It closes the underside of a drone's arm, over the motor and gears, and carries the rotor's lower bearing. Datum: the arm's hinge axis, x toward the rotor, z above the craft's floor, mm.

- Arm above: seam at z = 6.8; housing 8.9 wide, pod 13.8 wide, tip x = 51.5. Bosses bored 0.96 end at x = 12.3 (diameter 3.0, z = 4.3) and x = 49.2 (2.9, z = 4.7). Two keys, 2 × 1.1, reach 1.4 below the seam at (35.5, ±4.6), turned ±25°. Its root is open below from x = 3.9 to 13.4, 6.8 wide, with its underside at z = 4; the motor's two 0.8 leads run out through it.
- Motor: 7 across, 16 long, front x = 31, axis on the seam; sheds 1.6 W. Its nose is 2.5 across; its pinion 4.3, from x = 34.6 to 37.
- Rotor axis x = 41.5: bush 2.5 × 2, from z = 3.4. Gear radius 5.62, underside z = 3.7, hollow inside radius 2.45 up to z = 5.98, but for the shaft's flange, 2.4 across, from z = 5.58.
- Folding, it passes over a rim at z = 1.9.
- Knock: 10 N upward under the rotor.
- 800,000 a year.

Height is short here. The motor's lower half needs 3.5 mm below the seam, and the rim leaves 4.9 mm. I use a half shell 4.6 mm deep, so there is about 1.1 mm of plastic under the can, and its lowest point stays 0.3 mm higher than the rim.

At the rotor the floor lies at z = 3.35, which leaves 0.35 mm under the gear and 0.95 mm of floor. The bush stands in a round boss of 4.2 mm that rises into the gear's hollow. Its seat is 0.03 mm tight, with 1 mm of plastic below.

An upward knock tries to slide the two halves along each other. Pockets for the arm's keys resist that, along with a screw at each end. The root screw's head is sunk. The tip screw's head is 1 mm high but lies only 0.5 mm deep, so it stands 0.5 mm out of the stepped tip, still 0.4 mm higher than the pod's underside. Each has 0.9 mm of plastic under it, and a tab reaches back toward the hinge, under the motor's leads, to close the root but for the last 1.4 mm. Six pairs of slots under the motor let air through.

All of it opens up or down, so ABS can be moulded in a plain two-part tool.

The part in FreeCAD (millimetres):

```python
"""Arm cover."""

import math
import FreeCAD as App
import Part
from FreeCAD import Vector

DRAFT, INNER_DRAFT = 1.0, 0.6
SLIP = 0.1
ARM_SCREW = (1.2, 5)
POD_SCREW = (1.2, 4)
BARREL_R, BARREL_Z = 4.6, (4.0, 13.1)
ARM_L, ARM_Z, ARM_WALL, ROOT_WALL = 41.5, 6.8, 1.0, 1.2
ROOT_END = 13.4
TUBE_END, TUBE_W, TUBE_H, TUBE_R = 31.8, 8.9, 9.2, 3.7
VENT_FIRST, VENT_PITCH, VENTS, VENT_W, VENT_SPAN = 15.9, 2.8, 6, 1.2, (0.75, 3.2)  # through both halves, to cool the motor
POD = [(-9.8, 4.45), (-5.5, 6.8), (2.4, 6.9), (10, 1.3)]  # half outline about the rotor axis
POD_Z, POD_ROOM_R, POD_STEP = (2.4, 9.2), 5.9, (6.0, 7.2, 3.3)
COLLAR_D = 4.2
TAB_FRONT, TAB_START, TAB_SCREW_X, TIP_SCREW_X = 5.3, 10.6, 12.3, ARM_L + 7.7
TAB_SEAT = 3.4
TIP_SEAT = 3.8
SEAT_T = 0.9
KEY_AT, KEY, KEY_TURN, KEY_DEEP, SOCKET_TOP = (35.5, 4.6), (2, 1.1), 25, 1.4, 6  # keys and a deep socket make the halves bend as one
ARM_BOSSES = [(TAB_SCREW_X, 3.0, TAB_SEAT, ARM_SCREW), (TIP_SCREW_X, 2.9, TIP_SEAT, POD_SCREW)]  # x, diameter, the head's seat, the screw
MOTOR_D = 7
MOTOR_L = 16
MOTOR_FRONT = 31
MOTOR_NOSE = 2.5
MOTOR_PLAY = 0.04  # for the silicone adhesive that keeps the can from turning, hot or cold
MODULE = 0.4
PINION_TEETH = 9
GEAR_FLOOR = 3.35
BUSH_D = 2.5
BUSH_L = 2
BUSH_Z = (3.4, 8.2)
PRESS = 0.03  # the bush's seat is this much smaller in diameter than the bush
FAR = 45


def tan(angle):
    return math.tan(math.radians(angle))


def rounded(corners, radii, z, inset=0):
    """Wire at height z: counterclockwise corners, rounded, then drawn in by the inset."""
    points = [Vector(x, y, z) for x, y in corners]
    starts, ends, arcs = [], [], []
    for k, (point, r) in enumerate(zip(points, radii)):
        before = (point - points[k - 1]).normalize()
        after = (points[(k + 1) % len(points)] - point).normalize()
        n1 = Vector(-before.y, before.x, 0)
        n2 = Vector(-after.y, after.x, 0)
        inward = (n1 + n2) * (1 / (1 + n1.dot(n2)))
        if r:
            centre = point + inward * r
            r -= inset
            start, end = centre - n1 * r, centre - n2 * r
            middle = centre - inward * (r / inward.Length)
            arcs.append(Part.Arc(start, middle, end).toShape())
        else:
            start = end = point + inward * inset
            arcs.append(None)
        starts.append(start)
        ends.append(end)
    edges = []
    for k, arc in enumerate(arcs):
        if arc:
            edges.append(arc)
        edges.append(Part.LineSegment(ends[k], starts[(k + 1) % len(starts)]).toShape())
    return Part.Wire(edges)


def drafted(corners, wide, narrow, angle=INNER_DRAFT, radii=None):
    """The outline, true to size at height wide, drawn in toward height narrow."""
    radii = radii or [0] * len(corners)
    inset = abs(narrow - wide) * tan(angle)
    return Part.makeLoft([rounded(corners, radii, wide), rounded(corners, radii, narrow, inset)], True, True)


def slab(outline, half):
    """An outline of (x, z) points, extruded by half to each side of the XZ plane."""
    points = [Vector(x, -half, z) for x, z in outline]
    return Part.Face(Part.makePolygon(points + points[:1])).extrude(Vector(0, 2 * half, 0))


def peg(at, d, root, tip):
    """A drafted round boss or core pin, of diameter d at its tip."""
    radii = (d / 2 + abs(tip - root) * tan(INNER_DRAFT), d / 2)[::1 if tip > root else -1]
    return Part.makeCone(*radii, abs(tip - root), Vector(*at, min(root, tip)))


def rib(at, size, root, tip, turn=0):
    """A drafted rib or pocket, of that size at its tip."""
    grow = 2 * abs(tip - root) * tan(INNER_DRAFT)
    x, y = (size[0] + grow) / 2, (size[1] + grow) / 2
    solid = drafted([(-x, -y), (x, -y), (x, y), (-x, y)], root, tip)
    solid.rotate(Vector(0, 0, 0), Vector(0, 0, 1), turn)
    solid.translate(Vector(*at, 0))
    return solid


def head_d(screw):
    return round(1.9 * screw[0], 1)


def screw_seat(at, screw, outside, seat, through):
    """Counterbore from below and clearance hole."""
    hole = Part.makeCylinder(screw[0] / 2 + 0.1, through - seat, Vector(*at, seat))
    return peg(at, head_d(screw) + 0.3, outside, seat).fuse(hole)


def motor_tube(end):
    """Lower half of the motor's housing."""
    lean = TUBE_H / 2 * tan(DRAFT)
    low = ARM_Z - TUBE_H / 2
    section = [(TUBE_W / 2, ARM_Z), (TUBE_W / 2 - lean, low), (lean - TUBE_W / 2, low), (-TUBE_W / 2, ARM_Z)]
    points = [Vector(ROOT_END, y, z) for y, z in section]
    tube = Part.Face(Part.makePolygon(points + points[:1])).extrude(Vector(end - ROOT_END, 0, 0))
    return tube.makeFillet(TUBE_R, [e for e in tube.Edges if e.BoundBox.XLength > 1 and e.CenterOfMass.z < ARM_Z - 1])


def vents():
    slots = []
    r = VENT_W / 2
    half = (VENT_SPAN[1] - VENT_SPAN[0]) / 2 - r
    for k in range(VENTS):
        for side in (1, -1):
            x, y = VENT_FIRST + k * VENT_PITCH, side * sum(VENT_SPAN) / 2
            a, b = Vector(x - r, y + half, 0), Vector(x + r, y + half, 0)
            c, d = Vector(x + r, y - half, 0), Vector(x - r, y - half, 0)
            slot = Part.Wire([
                Part.Arc(a, Vector(x, y + half + r, 0), b).toShape(),
                Part.LineSegment(b, c).toShape(),
                Part.Arc(c, Vector(x, y - half - r, 0), d).toShape(),
                Part.LineSegment(d, a).toShape(),
            ])
            slots.append(Part.Face(slot).extrude(Vector(0, 0, BARREL_Z[1])))
    return slots


def drive_room(floor):
    """Seat of the motor, notch for its nose, and the room of the gears."""
    depth = ARM_Z - floor
    gears = Part.makeCone(POD_ROOM_R - depth * tan(INNER_DRAFT), POD_ROOM_R, depth, Vector(ARM_L, 0, floor))
    x0 = TUBE_END + 1.1 * ARM_WALL
    x1 = x0 + ARM_L - TUBE_END - 2
    y = PINION_R + 1
    pinion = drafted([(x0, -y), (x1, -y), (x1, y), (x0, y)], ARM_Z, floor)
    motor = Part.makeCylinder((MOTOR_D + MOTOR_PLAY) / 2, MOTOR_L + SLIP,
                              Vector(MOTOR_FRONT - MOTOR_L - 0.05, 0, ARM_Z), Vector(1, 0, 0))
    nose = Part.makeCylinder(MOTOR_NOSE / 2 + SLIP, 3, Vector(TUBE_END - 1.5, 0, ARM_Z), Vector(1, 0, 0))
    return gears.fuse([pinion, motor, nose]).removeSplitter()


def bush_seat(mouth, floor):
    """Press seat of a bush, with its lead-in."""
    way = math.copysign(1, floor - mouth)
    r = (BUSH_D - PRESS) / 2
    points = [Vector(ARM_L + x, 0, z) for x, z in ((0, mouth), (r + 0.15, mouth), (r, mouth + way * 0.3), (r, floor), (0, floor))]
    return Part.Face(Part.makePolygon(points + points[:1])).revolve(Vector(ARM_L, 0, 0), Vector(0, 0, 1), 360)


def seam_keys(play):
    return [rib((KEY_AT[0], side * KEY_AT[1]), (KEY[0] + play, KEY[1] + play), ARM_Z + 0.2, ARM_Z - KEY_DEEP - 2 * play, side * KEY_TURN)
            for side in (1, -1)]


COVER_TAB_W = 2 * (BARREL_R - ROOT_WALL - SLIP)
COVER_TAB_TOP = BARREL_Z[0] + ARM_WALL


def cover_seats():
    return [screw_seat((x, 0), screw, 0, seat, seat + SEAT_T) for x, _, seat, screw in ARM_BOSSES]


def make_arm_cover():
    low = ARM_Z - TUBE_H / 2
    plan = [(ARM_L + x, -y) for x, y in POD] + [(ARM_L + x, y) for x, y in POD[::-1]]
    pod = drafted(plan, ARM_Z, POD_Z[0], DRAFT, [0, 4, 4, 0.8, 0.8, 4, 4, 0])
    pod = pod.makeFillet(0.7, [e for e in pod.Edges if e.CenterOfMass.z < POD_Z[0] + 0.1])
    x0, x1, z = POD_STEP
    pod = pod.cut(slab([(ARM_L + x0, POD_Z[0]), (ARM_L + x0, 0), (2 * FAR, 0), (2 * FAR, z), (ARM_L + x1, z)], 10))

    # tab under the root block
    tab = slab([(TAB_FRONT, BARREL_Z[0]), (TAB_START - 0.6, BARREL_Z[0]), (TAB_START, low + 0.1), (ROOT_END + 0.5, low + 0.1), (ROOT_END + 0.5, SOCKET_TOP),
                (TAB_START - 0.8, SOCKET_TOP), (TAB_START - 1.4, COVER_TAB_TOP), (TAB_FRONT, COVER_TAB_TOP)], COVER_TAB_W / 2)
    tab = tab.common(motor_tube(TUBE_END).translated(Vector(-ROOT_END + 1, 0, 0.05)))

    cover = motor_tube(TUBE_END + 0.3).fuse(pod).removeSplitter()
    cover = cover.fuse(tab).removeSplitter()
    cover = cover.cut(drive_room(GEAR_FLOOR))
    cover = cover.cut(rib((ROOT_END + 0.4, 0), (2.6, MOTOR_D - 1), ARM_Z, SOCKET_TOP))
    cover = cover.cut(vents())
    cover = cover.cut(seam_keys(SLIP))
    cover = cover.fuse(peg((ARM_L, 0), COLLAR_D, POD_Z[0] + 0.5, BUSH_Z[0] + BUSH_L - 0.1)).removeSplitter()
    cover = cover.cut(bush_seat(BUSH_Z[0] + BUSH_L - 0.1, BUSH_Z[0]))
    for x, d, seat, _ in ARM_BOSSES:
        cover = cover.cut(peg((x, 0), d + SLIP, ARM_Z, seat + SEAT_T))
    cover = cover.cut(rib((TIP_SCREW_X - 1.5, 0), (2, 2.2), ARM_Z, TIP_SEAT + SEAT_T))  # no thin wall toward the gears
    cover = cover.cut(cover_seats())
    return cover.removeSplitter()


PINION_R = MODULE * PINION_TEETH / 2

result = make_arm_cover()
Part.show(result)
```
